This part closes the end of a robot arm and carries its tool, 1,000 a year, in dust and splashes; it holds 6 kg and sees up to 64 N m when the wrist stops hard. Heights count from the tool face, which follows ISO 9409-1-50-4-M6, and angles from that face's dowel hole, counter-clockwise as seen from the arm. The arm's end has a 78 mm bore with its floor at 18.5 and its rim at 17, four M4 threads on a 71 mm circle at 45° and every 90° on, and on the same circle at 35° a 3 mm dowel standing out 5 mm; a light ring with its seals, 85 mm across and 4.5 high, is clamped under the rim, and a 60 mm circuit board lies inside it with its underside at 14.5, held by three M3 on a 52 mm circle at 67°, 157° and 293°, its lamps shining outward into the ring.

The tool's seats and the arm's seat must run true to each other, so I turn the flange from 6061-T6 bar, then mill and anodise it. A 77.96 mm spigot centres it in the 78 mm bore. A second round locating hole would fight that spigot, so the dowel enters a radial slot, 3.6 by 3.02 mm, and only sets the angle. If the dowel took all 64 N m at 35.5 mm, it would press the slot with 1,800 N / (3 × 5 mm) = 120 MPa, which 6061-T6 bears.

The M4 heads, 4 mm high, sit in recesses 4.2 mm deep, clear of the tool. A pocket 61.2 mm across and 6 deep takes the board. Two crossing channels, 34 mm wide, open the spigot on four sides for the lamps and leave metal at the screws. Between the pocket and the tool's 6 mm recess, 6.5 mm of floor remains. The pocket also limits the tool's M6 threads: pilot holes 11 mm deep would end 1.5 mm short of it, and the point of an ordinary 118° drill is just as long, so it would break through to the board. I therefore make these pilots 10 mm deep and their threads 8 mm, which leaves 1 mm over the drill's point.

The model, in CadQuery:

```python
"""Tool flange. Tool face to ISO 9409-1-50-4-M6.

The tool face lies at z = -113 and looks down, so a height over it is z + 113; x points to its dowel hole.
"""

import math
import cadquery as cq

TOOL = 113  # from the origin down to the tool face
LEAD_IN = 0.5
FIT = 0.02
BOARD_T = 1.6
SPACER_H = 2
END_R = 42.5
STATUS_Z = -100.5
TOOL_PLATE_Z = -108
TOOL_SEAT_R, TOOL_SEAT_Z, TOOL_SCREW_R, TOOL_SCREW_Z = 39, -94.5, 35.5, -103.8
TOOL_DOWEL_D = 3
TOOL_DOWEL_ANGLE = 35
TOOL_SLOT_LEN, TOOL_SLOT_W, TOOL_SLOT_DEEP = 3.6, TOOL_DOWEL_D + FIT, 5.5  # the spigot centres the flange, so the dowel slides into a radial slot
LIGHT_WINDOW_W, LIGHT_SILL_Z = 34, -100
TOOL_BOSS_D, TOOL_PCD, TOOL_RECESS_D = 63, 50, 31.5  # ISO 9409-1-50-4-M6
END_BOARD_R = 30
END_BOARD_SCREW_R = 26
END_BOARD_ANGLES = (67, 157, 293)
PITCH = {2: 0.4, 3: 0.5, 4: 0.7, 5: 0.8, 6: 1}
CLEAR = {2: 2.4, 3: 3.4, 4: 4.5, 5: 5.5, 10: 11}


def polar(r, angle):
    return r * math.cos(math.radians(angle)), r * math.sin(math.radians(angle))


def circle_of(r, count, start=0):
    return [polar(r, start + 360 * k / count) for k in range(count)]


def thread_depths(d, screw_in):
    """Depths of thread and pilot hole for a screw that goes so far in."""
    return screw_in + 2 * PITCH[d], screw_in + 4 * PITCH[d]


def tapped(body, spots, d, screw_in, plane):
    """Blind threads that go down from the plane."""
    thread, pilot = thread_depths(d, screw_in)
    return body.copyWorkplane(plane).pushPoints(spots).cboreHole(d - PITCH[d], d, thread, pilot)


def looking_up(z):
    return cq.Workplane("XY", origin=(0, 0, z))


def looking_down(z):
    return cq.Workplane(cq.Plane(origin=(0, 0, z), xDir=(1, 0, 0), normal=(0, 0, -1)))


TOOL_SCREWS = circle_of(TOOL_SCREW_R, 4, 45)
TOOL_DOWEL = [polar(TOOL_SCREW_R, TOOL_DOWEL_ANGLE)]
TOOL_THREADS = circle_of(TOOL_PCD / 2, 4, 45)
END_BOARD_SCREWS = [polar(END_BOARD_SCREW_R, a) for a in END_BOARD_ANGLES]
TOOL_FACE_SECTION = [(TOOL_BOSS_D / 2 - LEAD_IN, -TOOL), (TOOL_BOSS_D / 2, LEAD_IN - TOOL), (TOOL_BOSS_D / 2, TOOL_PLATE_Z), (END_R - 2.3, TOOL_PLATE_Z), (END_R - 0.3, TOOL_PLATE_Z + 2), (END_R - 0.3, STATUS_Z)]
TOOL_RECESS_SECTION = [(TOOL_RECESS_D / 2 + LEAD_IN, -TOOL), (TOOL_RECESS_D / 2, LEAD_IN - TOOL), (TOOL_RECESS_D / 2, 6 - TOOL)]
TOOL_SPIGOT_SECTION = [(TOOL_SEAT_R - FIT - LEAD_IN, TOOL_SEAT_Z), (TOOL_SEAT_R - FIT, TOOL_SEAT_Z - LEAD_IN), (TOOL_SEAT_R - FIT, STATUS_Z)]
TOOL_POCKET_SECTION = [(END_BOARD_R + 0.6, TOOL_SEAT_Z), (END_BOARD_R + 0.6, STATUS_Z)]
END_BOARD_SCREW_IN = 10 - BOARD_T - SPACER_H

part = (
    cq.Workplane("XZ")
    .polyline([*TOOL_FACE_SECTION, *TOOL_SPIGOT_SECTION[::-1], *TOOL_POCKET_SECTION, (0, STATUS_Z), (0, 6 - TOOL), *TOOL_RECESS_SECTION[::-1]])
    .close()
    .revolve(360, (0, 0, 0), (0, 1, 0))
)
part = tapped(part, TOOL_THREADS, 6, 6, looking_down(-TOOL))  # pilots of 10, so that the drill's point stays 1 mm short of the board's pocket
part = part.copyWorkplane(looking_down(-TOOL)).pushPoints([(TOOL_PCD / 2, 0)]).hole(6, 7)
part = (
    part.copyWorkplane(looking_down(TOOL_PLATE_Z))
    .pushPoints(TOOL_SCREWS)
    .cboreHole(CLEAR[4], 7.5, TOOL_SCREW_Z - TOOL_PLATE_Z)
)
part = tapped(part, END_BOARD_SCREWS, 3, END_BOARD_SCREW_IN, looking_up(STATUS_Z))
part = part.cut(
    looking_up(TOOL_SEAT_Z)
    .pushPoints(TOOL_DOWEL)
    .slot2D(TOOL_SLOT_LEN, TOOL_SLOT_W, TOOL_DOWEL_ANGLE)
    .extrude(-TOOL_SLOT_DEEP)
)
window = looking_up(LIGHT_SILL_Z).box(2 * END_R, LIGHT_WINDOW_W, TOOL_SEAT_Z - LIGHT_SILL_Z, centered=(True, True, False))
for turn in (0, 90):  # the lamps under the board's edge shine out through these into the status ring
    part = part.cut(window.rotate((0, 0, 0), (0, 0, 1), turn))

result = part
```
